A spring-set brake sits on the outside of a lathe's gearbox, round a 35 mm shaft that turns at up to 1,460 rpm. We need the piece between brake and gearbox. It closes the bearing's bore, carries the shaft seal and gives the brake its seat. Zero is the wall's outer face.

- The bore is 72 mm. The bearing's outer ring lies 8 mm inside it and should keep 0.4 mm of end float.
- The brake is 160 mm across, with a flat face 14 mm outside the wall and a 60 mm opening.
- Three M8 screws at 120° on a 140 mm circle hold the brake. They reach through to threads in the wall.
- The seal is 35 x 52 x 8 mm.

The brake's torque is 180 N m. Gearbox oil must not reach its discs. The wall may be tapped wherever you need it. Plan for 120 a year.

One turned disc does all three jobs. At 120 a year I cut it from continuously cast iron bar, which needs no pattern.

It is 160 mm across, to back the whole brake, and 14 mm thick. The brake's own screws squeeze it against the wall. The 180 N m comes to 180/0.07/3 = 860 N at each screw.

A 71.95 mm spigot centres the flange in the bearing's bore, so the seal runs true to the shaft. It reaches 7.6 mm in and leaves the 0.4 mm of float. Its end is recessed 64 mm wide, so that only a rim faces the outer ring and the turning inner ring stays free.

The seal sits in a 52 mm seat, 8 mm deep and flush with the brake's face. Behind it a 38 mm bore clears the shaft by 1.5 mm.

The seal stops oil only along the shaft. In a dry joint between flange and wall, oil would creep past the spigot, which is 0.05 mm loose, and out through the screw holes to the brake. So I fit the flange with a thin, unbroken bead of liquid flange sealant round the spigot, on the 4 mm of face inside the M6 holes. It is an anaerobic one, which lets the metal faces meet, so the 0.4 mm of float stays. Each time the flange comes off, both faces are cleaned and sealed afresh.

Four M6 screws on an 87 mm circle hold the flange when the brake is off. Their heads lie 4 mm below the face, clear of the brake.

CAD program (CadQuery, mm):

```python
"""Brake flange."""

import cadquery as cq

CLEAR = {4: 4.5, 5: 5.5, 6: 6.6, 8: 9, 10: 11, 12: 13.5, 16: 17.5, 20: 22}
HEAD_D = {4: 7, 5: 8.5, 6: 10, 8: 13, 10: 16, 12: 18, 16: 24, 20: 30}  # ISO 4762 heads, and hexagons across flats from M6
RUN = 0.05
END_FLOAT = 0.4

CAP_SPIGOT = 8
BRAKE_X = -14
BRAKE_D = 160

seat = 72
thick = -BRAKE_X

# The spigot keeps the outer ring in; the screws' heads are sunk to 4 above the wall.
# Fitted with a bead of anaerobic flange sealant round the spigot, inside the M6 holes.
spigot = (
    cq.Workplane("XY")
    .circle((seat - RUN) / 2)
    .extrude(END_FLOAT - CAP_SPIGOT)
    .faces("<Z").edges().chamfer(1)
)
recess = (
    cq.Workplane("XY", origin=(0, 0, -CAP_SPIGOT))
    .circle((seat - 8) / 2)
    .extrude(3)
)

result = (
    cq.Workplane("XY")
    .circle(BRAKE_D / 2)
    .extrude(thick)
    .faces(">Z").edges().chamfer(1)
    .union(spigot)
    .cut(recess)
    .faces(">Z").workplane(origin=(0, 0, 0))
    .polarArray(87 / 2, 45, 360, 4)
    .cboreHole(CLEAR[6], HEAD_D[6] + 1, thick - 4)
    .faces(">Z").workplane(origin=(0, 0, 0))
    .cboreHole(38, 52, thick - 6)
    .faces(">Z").workplane(origin=(0, 0, 0))
    .polarArray(140 / 2, 0, 360, 3)
    .hole(CLEAR[8])
)
```
